Two side plates form a boxing robot's upper arm, with the elbow servo between them; this is one. From the shoulder's roll axis, x is forward and y down. Front and rear plates butt on its inner face between |x| = 16.5 and 23.5, from y = 8.5 to 36. Each has M2 threads at |x| = 20, y = 13 and 31.5, and a notch 5.2 mm high and 3.25 deep at y = 22.25, from |x| = 16.5 to 21.5. The servo's face lies 1.5 mm inside that plane, its output at (9, 82), its long end leaning back 36° from upright. Its M2 threads are 11.5 and 27.5 mm along it, 7.5 to each side. A 20 mm horn may turn in the plate, and the forearm swings 4.5 mm outside the plane. A blow brings 2.1 N m to the upper end. The servo reaches 55 °C. Make 40 a year.

The forearm leaves 4.5 mm for plate and screw heads. With 2 mm of PETG and heads of 1.6, 0.9 mm stays free. PETG also bears the servo's 55 °C.

Four pads 1.5 mm high bridge the gap to the servo's face, drilled 2.2 mm so that the screws sit closely. A 21 mm opening clears the horn, and the round end about it, of 14.5 mm radius, leaves a wall of 4 mm.

At the top, the blow's moment must pass into the front and rear plates. Two square keys, 4.8 by 5 mm and 3 high, fill their notches 38 mm apart. If this side took the whole 2.1 N m, each key would carry 55 N, about 4.3 MPa. The four frame screws then only clamp.

Between servo and shoulder a window of 27 by 30 mm saves mass. Pads and keys all stand on the inner face, so the plate prints flat without support.

The part in OpenSCAD (millimetres):

```openscad
// Arm side A. Inner or outer side of the upper arm: x forward, y down from the roll axis.

$fn = 96;
eps = 0.01;

SIDES = [-1, 1];
PLATE = 2;
RAIL_TOP = 7;  // a rail's height, with its plate
RAIL_SCREW = 3.5;  // frame screw from the railed plate's outer face, and from the rail's top
// square keys carry the servos' torque from the sides of blocks and arms into their rails
KEY = 5;
KEY_H = 3;
KEY_AT = (RAIL_TOP + PLATE) / 2;
FIT = 0.1;  // play on each side of a printed seat,
LEAD_IN = 0.3;  // and the chamfer at a mouth
CLEAR = 2.5;
M2_CLEAR = 2.2;
// seats between a plate and a servo's face
PAD = 1.5;
PAD_D = 6;
SERVO_H = 40;
SERVO_HOLES = [for (x = [11.5, 27.5], y = [-7.5, 7.5]) [x, y]];  // M2, in both faces
HORN_OPENING = 21;
SERVO_FACE = SERVO_H / 2;  // from the middle of a joint: the case's faces,
CAGE = SERVO_FACE + PAD + PLATE;  // the outside of the plates that hold it,
ARM_TOP = 8.5;
ARM_SCREWS = [13, 31.5];
ARM_KEY = (ARM_SCREWS[0] + ARM_SCREWS[1]) / 2;
ARM_WINDOW = [27, 18, 48];  // width, top, sill
ARM_HEEL = 64;
ELBOW = [9, 82];  // forward and down from the roll axis
ELBOW_TILT = 36;  // the elbow servo leans back in the arm

module outline() {
    hull() {
        polygon([[-CAGE, ARM_TOP], [CAGE, ARM_TOP], [0, ARM_HEEL]]);
        translate(ELBOW) circle(CAGE - ELBOW[0]);
        translate([6 - CAGE, ARM_HEEL]) circle(6);
    }
}

module rounded_box(width, height, r) {
    offset(r) square([width - 2 * r, height - 2 * r], center = true);
}

module holes(points, d) {
    for (p = points)
        translate(p) circle(d = d);
}

module posts(points, d, top) {
    linear_extrude(top) holes(points, d);
}

// Places its children in the frame of the elbow servo's face.
module at_elbow() {
    translate(ELBOW) rotate(-90 - ELBOW_TILT) children();
}

// On the inner face of a block's or arm's side: one key for the rail of each end plate.
module keys(y) {
    width = KEY - 2 * FIT;
    height = PLATE + KEY_H;
    for (s = SIDES)
        translate([s * (CAGE - KEY_AT), y, 0])
            hull() {
                linear_extrude(height - LEAD_IN)
                    square([width, KEY], center = true);
                linear_extrude(height)
                    square([width - 2 * LEAD_IN, KEY - 2 * LEAD_IN], center = true);
            }
}

module side() {
    width = ARM_WINDOW[0];
    top = ARM_WINDOW[1];
    sill = ARM_WINDOW[2];
    difference() {
        union() {
            linear_extrude(PLATE) outline();
            // pads that the servo stands on
            at_elbow() posts(SERVO_HOLES, PAD_D, PLATE + PAD);
        }
        translate([0, 0, -eps])
            linear_extrude(RAIL_TOP + 1) {
                translate([0, (top + sill) / 2]) rounded_box(width, sill - top, 2);
                // the four screws in the servo's face
                at_elbow() holes(SERVO_HOLES, M2_CLEAR);
                holes([ELBOW], HORN_OPENING);
                holes([for (t = SIDES, y = ARM_SCREWS) [t * (CAGE - RAIL_SCREW), y]], CLEAR);
            }
    }
    keys(ARM_KEY);
}

side();
```
